The belly half of a walking toy puppy carries nearly everything inside; positions are in mm from the floor under the crankshaft (x left, y aft, z up). It meets the back at z 74, with six 2.6 mm screws from below at (±23, −65), (±32, −14) and (±29.5, 58.5), and takes gearbox feet at (±24.5, ±48.5), z 70.5. Three AA cells enter from below at 15 mm pitch, axes at z 56.7, between contact plates backed at y −41.5 and 16.5; their door has two tabs in front and an M2.5 screw at y 23.5. It also holds a 27 mm speaker at y 55, a 9.7 mm microphone at y −55, a switch at y 34.7 and an upright board, 44 × 1.6 mm, at y 64. Four 14 mm leg hubs cross its flanks at y ±38, z 82, and get knocked. Indoors, 100,000 a year.

Cells, body screws and sound all come from below and the mechanism from above, so I shape everything to draw along z and mould the shell, battery bay included, as one ABS piece with 2 mm walls. The bay's roof is 1.4 mm thick, and ribs between the cells stiffen it. They don't keep the cells apart: a 14.3 mm cell can move 0.7 mm sideways to its neighbour but 0.9 mm to a rib, so the cells' insulated sleeves can touch, which does no harm. Slots in its end walls are straight for their last 3 mm, where they grip the contact plates.

The gearbox stands on four bosses with 2.1 mm pilots, 16 mm deep. The body screws sit in 5.6 mm wells with a 1.6 mm floor, so their heads are sunk in the belly. The board drops into rails with a 1.9 mm slot.

Under each hub a saddle 1.6 mm thick rises from the flank. It stands 0.35 mm clear of the 14 mm barrel, so the leg swings freely, and a hard knock that forces the hub down ends on the saddle. One that forces it up, as in a fall on the feet, ends on the back, whose notch over the hub has the same play. Slots under the speaker and small holes under the microphone let sound through.

The part in CadQuery (millimetres):

```python
"""Lower torso."""

import cadquery as cq
from math import atan2, cos, hypot, pi, radians, sin, sqrt, tan, tanh

DRAFT, LAND = 0.6, 3  # a seat that grips is straight for this length
WALL, THIN_WALL = 2, 1.6  # shell; battery door
CORNER_R, ROOT_R = 0.8, 0.5  # inside corners between walls, and at the roots of ribs and bosses
SEAM_GAP = 0.3
LAP_HIGH, LAP_STEP, LAP_PLAY = 1.5, 0.95, 0.15
BOSS_D, PILOT_D, CLEAR_D, WELL_D, TUBE_D, WELL_FLOOR = 5.5, 2.1, 2.9, 5.6, 8.4, 1.6  # for 2.6 tapping screws
SEAM_Z = 74
SEAT_X = 40
DECK_Z = 113.5
TORSO_MASSES = (
    ((0, -41, 0), 39, (40.7, 95), 34.5, 2.3, 1),  # chest
    ((0, 42, 0), 38.5, (61, 48.5), (27.5, 44), 2.2, 11),  # rump
    ((0, -48, 0), 37, (34, 29), (22, 57), 2.65, 10),  # breast and neck
    ((28, -39, 0), 12, 22, (16, 29), 2.3, 9),  # shoulder seats
    ((27, 41, 0), 14, 24, (16, 28), 2.4, 9),  # hip seats
)
TORSO_MIDDLE, TORSO_EXTENT, TORSO_SECTIONS = (0, -12, SEAM_Z), (42, 66, 42), (44, 68)
LEG_SEATS = ((-42, 18.5, 13), (41.5, 21, 13))  # a rim round each thigh: y, half length, and height under the seam
SEAT_FACE_X, SEAT_FOOT_X, SEAT_FLARE = SEAT_X + 0.4, 26, 25
TORSO_SCREWS = [(s * x, y) for x, y in ((23, -65), (32, -14), (29.5, 58.5)) for s in (1, -1)]  # in wells in chest, flank and rump
LEG_Y = 38
AXIS_Z = 82
BOX_FEET = [(s * 24.5, t * 48.5) for s in (1, -1) for t in (1, -1)]
BOX_FOOT_Z = 70.5
BARREL_D = 14
BARREL_PLAY = 0.35
CELL_PITCH = 15
CELL_Z = 56.7
BAY_Y, BAY_HALF, BAY_ROOF_Z, BAY_TOP_Z = (-41.5, 16.5), 22.8, 64.1, 65.5
DOOR_RIM, DOOR_SCREW_Y, DOOR_SEAT_Z, DOOR_TAB_X, DOOR_TAB_Z = 0.9, 23.5, 50, 9, 43
INSERT = (3.5, 4)  # heat-set, M2.5: drawn at the size of its hole, d + 1; its knurls stand 0.2 proud of that and melt into the wall
STRIP = 0.3
CONTACT_WIDE = 13.6
SLOT_LIP = 1.5
SOLDER_TAB = (3, 11.5)
SWITCH_Y, SWITCH_Z, SWITCH_PITCH, SWITCH_TRAVEL = 34.7, 53.5, 15, 3
SPEAKER_Y, SPEAKER_Z, SPEAKER, CLAMP_X = 55, 53, (27, 5), 17.3
MIC_Y, MIC_Z, MIC = -55, 45, (9.7, 4.5)
BOARD_Y = 64
BOARD_Z = 67
BOARD = (44, 40, 1.6)
LAP_Z = SEAM_Z + LAP_HIGH


def rod(start, d, length):
    """An upright cylinder."""
    return cq.Workplane(origin=start).circle(d / 2).extrude(length)


def boss(tip, d, length):
    """A boss or core pin that is d across at its tip and widens downward to its root."""
    return cq.Solid.makeCone(d / 2, d / 2 + length * tan(radians(DRAFT)), length, cq.Vector(*tip), cq.Vector(0, 0, -1))


def turned(profile, origin):
    """A round body from its (radius, height) points."""
    return cq.Workplane("XZ", origin=origin).polyline(profile).close().revolve(360, (0, 0, 0), (0, 1, 0))


def bore(mouth, d, depth, lead=0.3):
    """A hole downward with a lead-in. It narrows by the draft."""
    end = d / 2 - (depth - lead) * tan(radians(DRAFT))
    return turned([(0, 0), (d / 2 + lead, 0), (d / 2, -lead), (end, -depth), (0, -depth)], mouth)


def block(x, y, z, widens=0):
    """A block between pairs of limits; a rib or pocket widens by the draft toward its top (1) or bottom (-1)."""
    (x0, x1), (y0, y1), (z0, z1) = sorted(x), sorted(y), sorted(z)
    long, wide, high = x1 - x0, y1 - y0, z1 - z0
    foot = cq.Workplane(origin=((x0 + x1) / 2, (y0 + y1) / 2, z0))
    if not widens:
        return foot.rect(long, wide).extrude(high)
    flare = 2 * high * tan(radians(DRAFT))
    low, top = (0, flare) if widens > 0 else (flare, 0)
    return foot.rect(long + low, wide + low).workplane(offset=high).rect(long + top, wide + top).loft(ruled=True)


def rounded_bar(y, size, z, radius):
    """An upright bar with round corners, size at its top and drafted toward its bottom."""
    high = z[1] - z[0]
    flare = high * tan(radians(DRAFT))
    foot = cq.Sketch().rect(size[0] + 2 * flare, size[1] + 2 * flare).vertices().fillet(radius + flare)
    return cq.Workplane(origin=(0, y, z[0])).placeSketch(foot).extrude(high, taper=DRAFT)


def inside_corners(room):
    """The sharp edges of a shell's hollow under the seam, which become the shell's inside corners."""
    body, corners, step = room.val(), [], 0.05
    for edge in body.Edges():
        middle = edge.positionAt(0.5)
        if middle.z >= SEAM_Z:
            continue
        faces = edge.ancestors(body, "Face").Faces()
        if len(faces) != 2:
            continue
        normals = [face.normalAt(middle).normalized() for face in faces]
        if normals[0].cross(normals[1]).Length <= 0.15:
            continue
        # at an outward corner, each face lies behind the other
        for face, normal, other in zip(faces, normals, reversed(normals)):
            across = (other - normal * other.dot(normal)).normalized()
            behind = middle - across * step
            if cq.Vertex.makeVertex(*behind.toTuple()).distance(face) < step / 2:
                corners.append(edge)
                break
    return room.newObject(corners)


def about(middle, size):
    return middle - size / 2, middle + size / 2


def merge(a, b, radius):
    return min(a, b) - max(radius - abs(a - b), 0) ** 3 / (6 * radius ** 2)


def torso_gap(x, y, z):
    """How far a point lies outside the skin."""
    total, rise = 1e3, z - SEAM_Z
    for (cx, cy, cz), sx, sy, sz, n, blend in TORSO_MASSES:
        near = 1e3
        for across in (x, -x) if cx else (x,):
            reach = steep = 0
            for u, size in zip((across - cx, y - cy, rise - cz), (sx, sy, sz)):
                if isinstance(size, tuple):
                    size = size[0] if u < 0 else size[1]
                u = abs(u) / size + 1e-9
                reach, steep = reach + u ** n, steep + (u ** (n - 1) / size) ** 2
            near = merge(near, reach * (1 - reach ** (-1 / n)) / sqrt(steep), 2)
        total = merge(total, near, blend)
    flat = max(abs(x) - SEAT_X - 0.4 + 0.012 * abs(rise), z - DECK_Z - 11)
    total = -merge(-total, -flat, 6)
    return total + 0.3 * tanh(abs(rise) / 10)  # draft beside the parting


def torso_spot(tilt, turn):
    """The point and normal of the skin, out from the middle; the tilt is from straight down."""
    way = [w * size for w, size in zip((sin(tilt) * cos(turn), sin(tilt) * sin(turn), -cos(tilt)), TORSO_EXTENT)]
    along = lambda t: [s + t * w for s, w in zip(TORSO_MIDDLE, way)]
    a, b = 0.01, 2
    gap_a, gap_b = torso_gap(*along(a)), torso_gap(*along(b))
    while abs(gap_b) > 1e-4:
        t = b - gap_b * (b - a) / (gap_b - gap_a)
        gap_t = torso_gap(*along(t))
        a, gap_a = (b, gap_b) if gap_t * gap_b < 0 else (a, gap_a / 2)
        b, gap_b = t, gap_t
    p = along(b)
    normal = [torso_gap(*(v + 0.01 * (i == k) for i, v in enumerate(p))) - gap_b for k in range(3)]
    return cq.Vector(*p), cq.Vector(*normal).normalized()


def torso_net():
    """Rows of points and normals on the lower skin."""
    across, lengthwise = [[2 * k / count - 1 for k in range(count + 1)] for count in TORSO_SECTIONS]
    disc = [[(u * sqrt(1 - v * v / 3), v * sqrt(1 - u * u / 3)) for u in across] for v in lengthwise]
    return [[torso_spot(radians(108) * hypot(u, v), atan2(v, u)) for u, v in row] for row in disc]


TORSO_NET = torso_net()


def torso_half(inset=0, start=0):
    """The solid under the seam, inset from the skin, from start beyond the parting."""
    rows = [
        cq.Wire.assembleEdges([cq.Edge.makeSpline([p - n * inset for p, n in row], parameters=list(range(len(row))))])
        for row in TORSO_NET
    ]
    skin = cq.Solid.makeLoft(rows).Faces()[0]
    x, y, z = TORSO_MIDDLE
    stock = cq.Solid.makeBox(300, 300, 100, cq.Vector(x - 150, y - 150, z - start - 100))
    return min(stock.split(skin).Solids(), key=lambda part: part.Volume())


def seat_half(half, x, inset):
    return half + (SEAT_FACE_X - x) * tan(radians(SEAT_FLARE)) - inset / cos(radians(SEAT_FLARE))


def leg_seats(inset=0, start=0):
    """The four seats of the thighs under the seam, inset from their skin, from start beyond the seam."""
    seats = []
    for y, half, under in LEG_SEATS:
        outlines = []
        for x in (SEAT_FACE_X - inset, SEAT_FOOT_X - inset):
            long = seat_half(half, x, inset)
            high = under - inset + (SEAT_FACE_X - x) * 0.1
            spots = [(long * cos(t) * abs(cos(t)) ** -0.1, start + (high - start) * sin(t) ** 0.9) for t in (pi * k / 15 for k in range(1, 15))]
            points = [cq.Vector(x - 0.012 * h, y + v, SEAM_Z - h) for v, h in ((long, start), *spots, (-long, start))]
            outlines.append(cq.Wire.assembleEdges([cq.Edge.makeSpline(points), cq.Edge.makeLine(points[-1], points[0])]))
        seats.append(cq.Solid.makeLoft(outlines, True))
    return seats + [seat.mirror("YZ") for seat in seats]


def torso_lap(inset, low):
    """The lap of the seam, which runs out round the seats."""
    base = (0, 0, SEAM_Z + low)
    count = TORSO_SECTIONS[0] * 2
    rim = [p - n * inset for p, n in (torso_spot(pi / 2, 2 * pi * k / count) for k in range(count))]
    lap = cq.Workplane(origin=base).spline([(p.x, p.y) for p in rim], periodic=True, makeWire=True).extrude(LAP_HIGH - low)
    for y, half, _ in LEG_SEATS:
        for s in (1, -1):
            plan = [
                (s * x, y + t * seat_half(half, x, inset))
                for x, t in ((SEAT_FOOT_X, -1), (SEAT_FACE_X - inset, -1), (SEAT_FACE_X - inset, 1), (SEAT_FOOT_X, 1))
            ]
            lap = lap.union(cq.Workplane(origin=base).polyline(plan).close().extrude(LAP_HIGH - low))
    return lap


def saddle(side, y):
    """It rises into a notch in the back half and bears a hub that is forced down."""
    return block((side * (SEAT_FACE_X - 1.9), side * (SEAT_FACE_X - 0.3)), about(y, BARREL_D + 2 * BARREL_PLAY - 0.4), (SEAM_Z - 1, AXIS_Z - 4.5), -1)


# each contact on an end wall of the bay: x, wall, the way into the bay, and the number of cells that it serves
CONTACTS = (
    (-CELL_PITCH, BAY_Y[0], 1, 1),
    (CELL_PITCH / 2, BAY_Y[0], 1, 2),
    (-CELL_PITCH / 2, BAY_Y[1], -1, 2),
    (CELL_PITCH, BAY_Y[1], -1, 1),
)
SPEAKER_SLOTS = [(x, SPEAKER_Y, length) for x, length in ((-8, 12), (-4, 18), (0, 20), (4, 18), (8, 12))]
MIC_HOLES = [(0, MIC_Y + 1.2, 2.2)] + [
    (3.6 * cos(radians(turn)), MIC_Y + 1 + 3.6 * sin(radians(turn)), 1.1) for turn in (205, 248, 292, 335)
]
DOOR_EDGE_Y = BAY_Y[0] - DOOR_RIM
DOOR_HINGE_Y = DOOR_EDGE_Y - 0.15

floor, roof = 30, BAY_ROOF_Z
board_middle = BOARD_Y + BOARD[2] / 2

# the hollow of the shell
room = cq.Workplane(obj=torso_half(WALL, -LAP_HIGH - 0.5).fuse(*leg_seats(WALL, -LAP_HIGH - 0.5)).clean())
room = room.cut(rounded_bar(sum(BAY_Y) / 2, (2 * (BAY_HALF + WALL), BAY_Y[1] - BAY_Y[0] + 2 * WALL), (floor, BAY_TOP_Z), 2))
room = inside_corners(room).fillet(CORNER_R)
for x, y in TORSO_SCREWS:
    room = room.cut(boss((x, y, LAP_Z + 1), TUBE_D, 40))
for x, y in BOX_FEET:
    room = room.cut(boss((x, y, BOX_FOOT_Z), BOSS_D, 35))
room = inside_corners(room).fillet(ROOT_R)
room = room.cut(rounded_bar(DOOR_SCREW_Y - 1.5, (11.6, 14.6), (floor, DOOR_SEAT_Z + WELL_FLOOR + INSERT[1]), 4))
for s in (1, -1):
    room = (
        room
        .cut(block(about(s * DOOR_TAB_X, 9), (DOOR_HINGE_Y - 3.5, BAY_Y[0] - 1), (floor, DOOR_TAB_Z - 0.15)))  # ledges for the door's tabs
        .cut(boss((s * SWITCH_PITCH / 2, SWITCH_Y, SWITCH_Z), 4.2, 10))
        .cut(boss((s * CLAMP_X, SPEAKER_Y, SPEAKER_Z + SPEAKER[1]), BOSS_D, 15))
        .cut(block((s * (BOARD[0] / 2 - 1.8), s * (BOARD[0] / 2 + 1.5)), about(board_middle, 4.4), (floor + 15, BOARD_Z + 10), -1))  # rails of the board
    )
room = room.union(block(about(0, BOARD[0] + 0.4), about(board_middle, BOARD[2] + 0.3), (BOARD_Z, BOARD_Z + 11), 1))
for y, z, d, high in ((SPEAKER_Y, SPEAKER_Z, SPEAKER[0], 2.5), (MIC_Y, MIC_Z, MIC[0], 3)):  # ring seats
    r = d / 2 + 0.1
    room = room.cut(turned([(r - 0.9, floor), (r - 0.6, z), (r, z), (r + 0.1, z + high), (r + 1.2, z + high), (r + 1.5, floor)], (0, y, 0)))

bay = (
    block(about(0, 2 * BAY_HALF), (BAY_Y[0] + SLOT_LIP, BAY_Y[1] - SLOT_LIP), (floor, roof), -1)
    .edges(">Z").edges("<X or >X").fillet(CORNER_R)
)

# the battery door's outline, with the lug for its screw
growth = 0.15
door_seat = (
    cq.Workplane(origin=(0, sum(BAY_Y) / 2, floor))
    .rect(2 * (BAY_HALF + 1.1 + growth), BAY_Y[1] - BAY_Y[0] + 2 * (DOOR_RIM + growth))
    .extrude(30)
    .edges("|Z").fillet(1 + growth)
    .union(cq.Workplane(origin=(0, DOOR_SCREW_Y - 4, floor)).slot2D(8 + 9 + 2 * growth, 9 + 2 * growth, 90).extrude(30))
    .cut(torso_half(THIN_WALL + 0.15))
)

shell = cq.Workplane(obj=torso_half(0, SEAM_GAP / 2).fuse(*leg_seats(0, SEAM_GAP / 2)).clean())
shell = shell.union(torso_lap(LAP_STEP + LAP_PLAY, -0.5)).cut(room)
for s in (1, -1):
    shell = shell.union(block(about(s * (BOARD[0] / 2 + 0.9), 1.2), about(board_middle, 4.4), (LAP_Z - 1, LAP_Z)))
    for y in (-LEG_Y, LEG_Y):
        shell = shell.union(saddle(s, y))
shell = shell.cut(
    cq.Workplane("YZ", origin=(-SEAT_X - 5, 0, AXIS_Z))
    .pushPoints([(-LEG_Y, 0), (LEG_Y, 0)])
    .circle(BARREL_D / 2 + BARREL_PLAY)
    .extrude(2 * SEAT_X + 10)
)
for s in (1, -1):  # fences that keep the battery's and microphone's leads from the gearbox's moving leg links
    shell = shell.union(block((s * 23.7, s * 24.7), (-22, 10), (BAY_TOP_Z - 0.5, 69), -1))
shell = shell.cut(door_seat).cut(bay)
for s in (1, -1):  # ribs between the cells
    shell = shell.union(block(about(s * CELL_PITCH / 2, 1.2), (BAY_Y[0] + 9, BAY_Y[1] - 9), (roof - 3.5, roof + 0.5), 1))

for x, wall, into, cells in CONTACTS:
    wide = CONTACT_WIDE + CELL_PITCH * (cells - 1)
    levels = ((roof, 0, 0, STRIP), (roof - LAND, 0, 0, STRIP), (CELL_Z, 0.05, 0.05, STRIP + 0.05), (CELL_Z - 2, 0.08, 0.08, 0.7))  # it grips at its end
    slot = [
        cq.Wire.makePolygon(
            [cq.Vector(x + s * (wide / 2 + side), wall + into * depth, z) for s, depth in ((-1, -back), (1, -back), (1, front), (-1, front))],
            close=True,
        )
        for z, side, back, front in levels
    ]
    shell = (
        shell
        .cut(cq.Solid.makeLoft(slot, True))
        .cut(block(about(x, wide + 0.16), (wall - into * 0.08, wall + into * 3), (CELL_Z - 20, CELL_Z - 2), -1))
        .cut(block(about(x, wide - 2.4), (wall + into * 0.2, wall + into * 3), (CELL_Z - 3, roof), -1))
    )
    if cells == 1:
        shell = shell.cut(block(about(x, SOLDER_TAB[0] + 0.4), (wall, wall + into * 0.9), (roof - 1, roof + 3)))

for s in (1, -1):
    shell = (
        shell
        .cut(block(about(s * DOOR_TAB_X, 6.6), (DOOR_HINGE_Y - 0.1, BAY_Y[0] + 2.5), (floor, DOOR_TAB_Z + 2.5)))
        .cut(block(about(s * DOOR_TAB_X, 6.6), (DOOR_HINGE_Y - 3, DOOR_HINGE_Y - 0.05), (DOOR_TAB_Z - 0.15, BAY_TOP_Z + 1), 1))
        .cut(bore((s * SWITCH_PITCH / 2, SWITCH_Y, SWITCH_Z), 1.6, 5.2, 0.2))
        .cut(bore((s * CLAMP_X, SPEAKER_Y, SPEAKER_Z + SPEAKER[1]), PILOT_D, 7))
    )
shell = (
    shell
    .cut(boss((0, DOOR_SCREW_Y, DOOR_SEAT_Z), 8.4, 10))
    .cut(rod((0, DOOR_SCREW_Y, DOOR_SEAT_Z - 1), CLEAR_D, 6))
    .cut(rod((0, DOOR_SCREW_Y, DOOR_SEAT_Z + WELL_FLOOR), INSERT[0], INSERT[1] + 1))
)
for x, y in TORSO_SCREWS:
    shell = shell.cut(boss((x, y, LAP_Z - WELL_FLOOR), WELL_D, 40)).cut(rod((x, y, LAP_Z - 3), CLEAR_D, 4))
for x, y in BOX_FEET:
    shell = shell.cut(bore((x, y, BOX_FOOT_Z), PILOT_D, 16))
shell = shell.cut(block(about(0, 3.6 + SWITCH_TRAVEL), about(SWITCH_Y, 3.6), (floor, SWITCH_Z)))
for x, y, d in MIC_HOLES:
    shell = shell.cut(rod((x, y, floor), d, MIC_Z - floor))
for x, y, length in SPEAKER_SLOTS:
    shell = shell.cut(cq.Workplane(origin=(x, y, floor)).slot2D(length, 1.6, 90).extrude(SPEAKER_Z - floor))

result = shell
```
